The electrical units of a round robot base sit on one shelf, wired on the bench and then slid in sideways. Origin: the base's centre; x across, y toward the rear; millimetres.

- Supports: four lugs under the shelf, M5 screws from below at (±80, ±144).
- Posts' inner faces at y = ±159.5; cover's inside radius 230.
- A battery lies 13 below the shelf.
- M4 fixings: inverter 70 × 176 about (-153, -8); contactors 54 apart in x about (-15, -125) and (-55, -65); fuse block 82 apart about (65, 113); breaker 60 apart about (-47, 61); earth at (-135, 125).
- M3 fixings: radio 42 apart about (-45, 5); circuit board, raised, 110 × 160 about (95, -10), plus a prop at (53, -4).
- Cable bundles pass at (116, -130) and (134, 108).
- Units weigh about 2 kg. 50 a year.

Once the shelf is in, only 13 mm is left above the battery, so nobody can hold a nut underneath. Every fixing is therefore a clinch nut or clinched standoff, pressed into the sheet beforehand, and each unit is screwed from above.

The sheet is 3 mm 5052 aluminium, laser cut and flat. The inverter hangs furthest out, with 9 N some 73 mm beyond the bolt line. That is 0.65 N m over a strip more than 200 mm wide, or about 2 MPa.

The outline is an octagon, 400 mm across and 312 mm long. The length leaves 3.5 mm to the posts at each end for sliding in. The cut corners keep it about 6 mm inside the round cover. Two 30 mm holes take grommets for the cables. The aluminium stays bare, so that the earth tag bears on metal.

The part in FreeCAD (millimetres):

```python
"""Shelf."""

import FreeCAD as App
import Part
from FreeCAD import Vector

POST_X = 80
SHELF_T = 3
SHELF_BOLT_Y = 144
SHELF_W, SHELF_L, SHELF_END, SHELF_SIDE = 400, 312, 230, 206
GROMMETS, GROMMET_HOLE = ((116, -130), (134, 108)), 30
INVERTER_AT, INVERTER_HOLES = (-153, -8), (70, 176)
CONTACTORS_AT, CONTACTOR_HOLES = ((-15, -125), (-55, -65)), 54  # the main one, and the lamps'
FUSES_AT, FUSES_HOLES = (65, 113), 82
BREAKER_AT = (-47, 75)
BREAKER_HOLES = 60
BRACKET_SCREW_Y = 14
RADIO_AT, RADIO_HOLES = (-45, 5), 42
EARTH_AT = (-135, 125)
CONTROLLER_AT = (95, -10)
CONTROLLER_HOLES = (110, 160)
CONTROLLER_PROP = (-42, 6)
CLINCH = {3: (4.2, 6.3, 1.5), 4: (5.4, 7.9, 2), 5: (6.4, 8.7, 2), 6: (8.7, 11, 4)}  # self-clinching nuts: hole, body and its height
STANDOFF_D = 4.2  # self-clinching, M3


def corners(across, along, centre=(0, 0)):
    return [(centre[0] + i * across / 2, centre[1] + j * along / 2) for j in (-1, 1) for i in (-1, 1)]


def pair(centre, apart):
    return [(centre[0] + i * apart / 2, centre[1]) for i in (-1, 1)]


def holes(d, places):
    """Cylinders that cut round holes through the shelf."""
    return [Part.makeCylinder(d / 2, SHELF_T + 2, Vector(x, y, -1)) for x, y in places]


def mirrored(half):
    return [*half, *[(-x, y) for x, y in reversed(half)]]


SHELF_BOLTS = corners(2 * POST_X, 2 * SHELF_BOLT_Y)
BRACKET_SCREWS = pair((0, -BRACKET_SCREW_Y), BREAKER_HOLES)
SHELF_M4 = [*corners(*INVERTER_HOLES, INVERTER_AT), *[p for centre in CONTACTORS_AT for p in pair(centre, CONTACTOR_HOLES)], *pair(FUSES_AT, FUSES_HOLES),
            *[(BREAKER_AT[0] + x, BREAKER_AT[1] + y) for x, y in BRACKET_SCREWS]]
CONTROLLER_POSTS = [*corners(*CONTROLLER_HOLES), CONTROLLER_PROP]
CONTROLLER_SCREWS, RADIO_SCREWS = [(CONTROLLER_AT[0] + x, CONTROLLER_AT[1] + y) for x, y in CONTROLLER_POSTS], pair(RADIO_AT, RADIO_HOLES)

outline = [Vector(x, y, 0) for x, y in mirrored([(SHELF_END / 2, -SHELF_L / 2), (SHELF_W / 2, -SHELF_SIDE / 2), (SHELF_W / 2, SHELF_SIDE / 2), (SHELF_END / 2, SHELF_L / 2)])]
shelf = Part.Face(Part.makePolygon([*outline, outline[0]])).extrude(Vector(0, 0, SHELF_T))
shelf = shelf.makeFillet(10, [e for e in shelf.Edges if e.BoundBox.ZLength > SHELF_T / 2])
shelf = shelf.cut([
    *holes(GROMMET_HOLE, GROMMETS),
    *holes(CLINCH[5][0], SHELF_BOLTS),
    *holes(CLINCH[4][0], [*SHELF_M4, EARTH_AT]),
    *holes(CLINCH[3][0], RADIO_SCREWS),
    *holes(STANDOFF_D, CONTROLLER_SCREWS),
])

result = shelf
Part.show(result)
```
